- Lies inside a cast silicone finger and makes it curl when air swells it: the girth must not grow, the back must lengthen, the palm side must not.
- Datum: socket mouth z = 0, z toward the tip, y toward the back.
- Root cup: its seat has a 7.9 mm radius about y = 0.5 and a flat at y = -7.4, joined by 45 degree flanks. It runs from z = -5.5 to -1.
- End plug: the outline of the cup's seat, 0.2 mm smaller all round, from z = 44 to 49.5, with 1.4 mm side ears at z = 48.3, y = 0.
- Two guides pass inside. A third runs outside the flanks at (±6.9, -6.9) and leans inward from z = 43.
- Air chamber from z = 4 to 42, at 1.5 bar at most. The end thrust is 28 N.
- The palm side must not stretch as far as the touch plate, near z = 57.
- Curl: 120 degrees.
- Quantity: 20 a year.

Cloth bends freely but hardly stretches, which is what the palm side needs. I use 0.2 mm nylon, laser-cut flat and rolled, so one cut makes the outline and all slits.

Twelve slits, 0.6 mm wide and 3 mm apart, run over the back from z = 9 to 42. They end 0.6 mm past the round, in the flanks. The bands between them hold the girth. The palm side stays free of slits over about 11.5 mm and is the finger's flexure. The 28 N thrust puts about 2.4 N/mm into it, and up to 3 N/mm where the end notches narrow it to 9.5 mm.

The tube runs from the cup's floor to z = 48, so it can be bonded in the cup and round the plug. Its last band is notched from z = 44 on both sides, for the leaning guide and the plug's ears. A 2.4 mm tongue carries the unstretched line on to z = 56.8, beside the touch plate.

A rolled cut has two long edges, and air at 1.5 bar on the 7.7 mm inner radius pulls them apart with about 1.2 N/mm. If they only met, nothing would close the bands that hold the girth. So the cloth is parted along the tongue's side, from x = 1.2 to 1.3, and the edge away from the tongue has a 3 mm flap from z = -5.5 to 43.5. The flap lies on the flat of the palm side and is bonded over 2.7 mm to the inside of the other edge with flexible polyurethane adhesive, which bears about 0.4 MPa in shear. The adhesive must cure fully before the finger is cast, since fresh polyurethane can keep a platinum silicone from setting. The flap stops 0.5 mm short of the plug, where the two edges lie 0.1 mm apart and are bonded to the plug itself.

The model, in FreeCAD:

```python
"""Nylon fabric sleeve short."""

import math
import FreeCAD as App
import Part
from FreeCAD import Vector

SIDES = (1, -1)
DIGIT_R = 9
SHORT = 63
CUP_FLOOR = -5.5
SLEEVE_T, SLEEVE_R, SLEEVE_Y, SLEEVE_CORNER_R = 0.2, 7.9, 0.5, 4  # cloth thickness
SLEEVE_SHORT_OF_TIP = 15
SLIT_W, SLIT_PITCH, SLIT_FIRST, SLIT_SHORT_OF_TIP = 0.6, 3, 9, 21
SLIT_END = 0.6  # past the round of the sleeve, into its flank
STRIP_W, STRIP_SHORT_OF_TIP = 2.4, 6.2
NOTCH_X, NOTCH_Y = 4.4, 1.5  # in the sleeve's last band, for the long guide's knees and the plug's ears
PLUG_SHORT_OF_TIP, PLUG_L = 19, 5.5  # a clear plug closes the sleeve's far end
PARTING_W, FLAP_W, FLAP_SHORT_OF_PLUG = 0.1, 3, 0.5  # the rolled cloth parts beside the strip, and a flap of one edge is bonded inside the other


def slit_heights(free):
    return range(SLIT_FIRST, free - SLIT_SHORT_OF_TIP + 1, SLIT_PITCH)


def sleeve_section(inset=0):
    """Three quarters of a ring round the guides' four upper legs, closed by two flanks and a flat strip inside the two lowest."""
    r, corner_r = SLEEVE_R - inset, SLEEVE_CORNER_R - inset
    reach, diagonal = r * math.sqrt(0.5), corner_r * math.sqrt(0.5)
    half_bend = math.radians(22.5)
    x, y = (r - corner_r) * math.tan(half_bend), corner_r - r  # centre of the rounded corner

    def point(px, py):
        return Vector(px, SLEEVE_Y + py, CUP_FLOOR)

    def corner(side):
        """From the flank to the flat strip."""
        return [
            point(side * (x + diagonal), y - diagonal),
            point(side * (x + corner_r * math.sin(half_bend)), y - corner_r * math.cos(half_bend)),
            point(side * x, -r),
        ]

    right, left = corner(1), corner(-1)
    start, end = point(reach, -reach), point(-reach, -reach)
    edges = [
        Part.Arc(start, point(0, r), end).toShape(),
        Part.LineSegment(end, left[0]).toShape(),
        Part.Arc(*left).toShape(),
        Part.LineSegment(left[2], right[2]).toShape(),
        Part.Arc(right[2], right[1], right[0]).toShape(),
        Part.LineSegment(right[0], start).toShape(),
    ]
    return Part.Face(Part.Wire(edges))


def make_sleeve(free):
    """Nylon cloth, slit from flank to flank over the back. It is bonded in the cup and round the plug, and its unbroken strip runs on to the tip plate"""
    low, far = SLEEVE_Y - SLIT_END * math.sqrt(2), DIGIT_R
    bottom = SLEEVE_Y - SLEEVE_R

    length = Vector(0, 0, free - SLEEVE_SHORT_OF_TIP - CUP_FLOOR)
    sleeve = sleeve_section().extrude(length).cut(sleeve_section(SLEEVE_T).extrude(length))

    cuts = []
    outline = [(0, low), (far, low - far), (far, far), (-far, far), (-far, low - far), (0, low)]
    for z in slit_heights(free):
        slit = Part.Face(Part.makePolygon([Vector(x, y, z - SLIT_W / 2) for x, y in outline]))
        cuts.append(slit.extrude(Vector(0, 0, SLIT_W)))
    for side in SIDES:
        x = NOTCH_X if side > 0 else -NOTCH_X - far
        cuts.append(Part.makeBox(far, 2 * far, PLUG_L, Vector(x, NOTCH_Y - 2 * far, free - PLUG_SHORT_OF_TIP)))
    cuts.append(Part.makeBox(PARTING_W, 2 * SLEEVE_T, 2 * free, Vector(STRIP_W / 2, bottom - SLEEVE_T / 2, -free)))
    sleeve = sleeve.cut(cuts)

    flap = Part.makeBox(
        FLAP_W, SLEEVE_T, free - PLUG_SHORT_OF_TIP - FLAP_SHORT_OF_PLUG - CUP_FLOOR,
        Vector(-FLAP_W / 2, bottom + SLEEVE_T, CUP_FLOOR),
    )
    strip = Part.makeBox(STRIP_W, SLEEVE_T, free - STRIP_SHORT_OF_TIP, Vector(-STRIP_W / 2, bottom, 0))
    return sleeve.fuse(flap).removeSplitter().fuse(strip).removeSplitter()


result = make_sleeve(SHORT)
Part.show(result)
```
